In the bottom of a robot's stand lies a steel tray only 3 mm thick, on which cell builders want to clamp up to 20 kg of auxiliary gear. Design the footing that is welded to the tray and carries the clamping point. Along its middle lies a bar 38.1 mm wide and 150 mm long. Two upright plates, 7.94 mm thick, stand across it, 105 mm from its centre to either side, with their edges from 65 mm on one side of the centre line to 20 mm on the other. The tray leaves room for 200 x 300 mm. It is an indoor, dusty place, and 300 are needed a year.

Twenty kilograms are only 200 N, but on a 3 mm tray they should not rest on the narrow edges of the uprights. A flat plate of 150 x 250 mm spreads them.

The length follows from the welds. The uprights' outer faces lie 109 mm from the centre, so 125 mm leaves 16 mm for a fillet weld outside each. Across, their edge at 65 mm leaves 10 mm.

I cut it by laser from S235 of 7.94 mm, the same sheet as the uprights, so the three pieces can share a nest and weld evenly. The corners are rounded to 5 mm. It has no holes, since everything on it is welded, and it is painted with the stand.

The model, in build123d:

```python
"""Shoe plate."""

import math
from build123d import *

GUSSET_T = 7.94
SHOE_W = 150
SHOE_L = 250


def outline(corners):
    """The face inside the corners (x, y); a third number rounds that corner."""
    edges, ends = [], []
    for before, (x, y, *r), after in zip(corners[-1:] + corners[:-1], corners, corners[1:] + corners[:1]):
        p = Vector(x, y)
        a, b = (Vector(*before[:2]) - p).normalized(), (Vector(*after[:2]) - p).normalized()
        half = math.radians(a.get_angle(b)) / 2
        run = r[0] / math.tan(half) if r else 0
        ends.append((p + a * run, p + (a + b).normalized() * r[0] * (1 / math.sin(half) - 1) if run else None, p + b * run))
    for (start, mid, end), following in zip(ends, ends[1:] + ends[:1]):
        if mid is not None:
            edges.append(Edge.make_three_point_arc(start, mid, end))
        if (following[0] - end).length > 1e-6:
            edges.append(Edge.make_line(end, following[0]))
    face = Face(Wire(edges))
    return face if face.normal_at().Z > 0 else outline(corners[::-1])


def oblong(x0, y0, x1, y1, r=0):
    return [(x0, y0, r), (x1, y0, r), (x1, y1, r), (x0, y1, r)]


def centred(w, h, r=0, at=(0, 0)):
    return oblong(at[0] - w / 2, at[1] - h / 2, at[0] + w / 2, at[1] + h / 2, r)


def prism(corners, low, high, on=Plane.XY, mode=Mode.ADD):
    return extrude(on.offset(low) * outline(corners), high - low, dir=on.z_dir, mode=mode)


with BuildPart() as plate:
    prism(centred(SHOE_W, SHOE_L, 5), 0, GUSSET_T)

result = plate.part
```
